The knuckles, mid joints and thumb hinge of this prosthetic hand need a bearing that fits in a very thin wall. The pins are stainless, 2.96 mm across, and turn through 90 degrees or so, slowly, with a little grease and no seal.

In a finger, measure outward from the fork's cheek. The aluminium wall starts at 0.25 mm and has a reamed 4.5 mm hole. At 1.7 mm the hole opens into a counterbore 5.5 mm wide, and the underside of a screw head, 4 mm across, stands at 2.1 mm. The bearing must keep the segment from rubbing on cheek or head. In the thumb the same hole and counterbore are used.

The worst load is 140 N across one bearing, from 20 N at a fingertip or on the thumb's side. Sixteen go into the fingers and two into the thumb: 3,600 a year.

With 2 mm between cheek and screw head there is no room for a rolling bearing, and the motion is slow. A plain bush in phosphor bronze does it: 140 N on 3 × 1.9 mm is 25 MPa.

The bore is 3 mm, which gives the pin 0.04 mm of play before the bush is pressed in. The outside is 4.53 mm, a press fit of 0.03 mm in the reamed hole, with a short taper to start it straight. That fit closes the bore by about half as much, so the pin keeps some 0.025 mm of play.

The body is 1.6 mm long. It stands out of the wall and ends 0.1 mm from the cheek, so bronze touches there and not the aluminium. A flange of 5.3 × 0.3 mm stops on the counterbore's floor. It sets the depth when the bush is pressed in, and runs against the screw head with another 0.1 mm.

Bore, outside and flange are turned from bar in one chucking, so they run true to each other. At 3,600 a year that is also the quickest way.

The part in FreeCAD (millimetres):

```python
"""Pivot bush."""

import FreeCAD as App
import Part
from FreeCAD import Vector

TIGHT = 0.03
LEAD_IN = 0.3
PIVOT_D = 3
BUSH_D = 4.5
BUSH_L = 1.6
BUSH_FLANGE_D = 5.3
BUSH_FLANGE_T = 0.3


def turned(profile):
    """Revolves (radius, z) corners about z."""
    points = [Vector(r, 0, z) for r, z in profile]
    face = Part.Face(Part.makePolygon(points + points[:1]))
    return face.revolve(Vector(0, 0, 0), Vector(0, 0, 1), 360)


def flanged_profile(outside, inside, length, flange_d, flange_t):
    """A bush; z = 0 is the face that its flange stops on."""
    return [
        (inside / 2, -length),
        (outside / 2 - 0.15, -length),
        (outside / 2, LEAD_IN - length),
        (outside / 2, 0),
        (flange_d / 2, 0),
        (flange_d / 2, flange_t),
        (inside / 2, flange_t),
    ]


PIVOT_BUSH = flanged_profile(BUSH_D + TIGHT, PIVOT_D, BUSH_L, BUSH_FLANGE_D, BUSH_FLANGE_T)

pivot_bush = turned(PIVOT_BUSH)

result = pivot_bush
Part.show(result)
```
